We need a push-in cover for the open tube ends on a household step stool, 200,000 a year. The tube's bore is 13.6 mm and runs clear for well over 100 mm. Its end is flared to 20 mm and stands about 2 mm proud of the leg it passes through. That leg's face is flat for 32 mm across and tilted 4° from square to the tube. The cover must hide the flare, sit flat on the leg, go in by hand and stay in when a shoe or a vacuum cleaner knocks it. It sees damp, frost and floor cleaner.

To go in by hand and stay there, the cap needs a springy grip, so I mould it in black TPE. The stem is 13.2 mm across and 12 mm long, an easy fit in the bore. Three barbed rings reach 14.2 mm, which is 0.3 mm a side over the bore, and their slope faces the way in.

The stem is hollow with a 1.6 mm wall. In the tube it can give as the barbs pass. In the mould its core pin is drawn first, so that the stem folds inward and the barbs strip without a split tool.

The dome is 29 mm across, inside the flat of the leg. It is 4.5 mm high and 1.8 mm thick, which leaves 2.7 mm inside for the flare. It is tipped 4° on the stem, so its rim meets the leg all round.

CAD program (CadQuery, mm):

```python
"""Tube cap. The stem lies along the tube; the dome is tipped to sit flat on the splayed leg."""

import math

import cadquery as cq

SPLAY = 4
TUBE_D = 16
DOME_D, DOME_TOP, DOME_H, DOME_RIM, DOME_R = 29, 22, 4.5, 1.2, 4
TUBE_WALL = 1.2
DOME_WALL, STEM_D, STEM_L, STEM_WALL = 1.8, 13.2, 12, 1.6
BARBS, BARB_L, BARB_GRIP = (1.5, 5, 8.5), 2.5, 0.6  # rings down the stem, this much over the tube's bore
CORE_DRAFT = 0.5


def turned(points):
    return cq.Workplane("XZ").polyline(points).close().revolve(360, (0, 0, 0), (0, 1, 0))


def dome(inset):
    rim, shoulder = DOME_D / 2 - inset, ((DOME_TOP - inset) / 2, DOME_H - inset)
    body = turned([(0, 0), (rim, 0), (rim, DOME_RIM - inset / 3), shoulder, (0, DOME_H - inset)])
    return body.faces(">Z").edges().fillet(DOME_R - inset)


root, crest = (STEM_D - STEM_WALL) / 2, (TUBE_D + BARB_GRIP) / 2 - TUBE_WALL
draft = (STEM_L + DOME_H) * math.tan(math.radians(CORE_DRAFT))
stem = turned([
    (root - STEM_WALL / 2 + draft, -STEM_L),
    (root + STEM_WALL / 2 - draft, -STEM_L),
    (root + STEM_WALL / 2, DOME_H),
    (root - STEM_WALL / 2, DOME_H),
])
for down in BARBS:
    stem = stem.union(turned([(root, -BARB_L - down), (crest, -down), (root, crest - root - down)]))

# the stem ends inside the dome's wall
above = (
    cq.Workplane("XY")
    .workplane(offset=DOME_H - DOME_WALL / 2)
    .circle(DOME_D / 2)
    .extrude(DOME_H)
    .rotate((0, 0, 0), (0, 1, 0), SPLAY)
)
shell = dome(0).cut(dome(DOME_WALL)).rotate((0, 0, 0), (0, 1, 0), SPLAY)

result = stem.cut(above).union(shell)
```
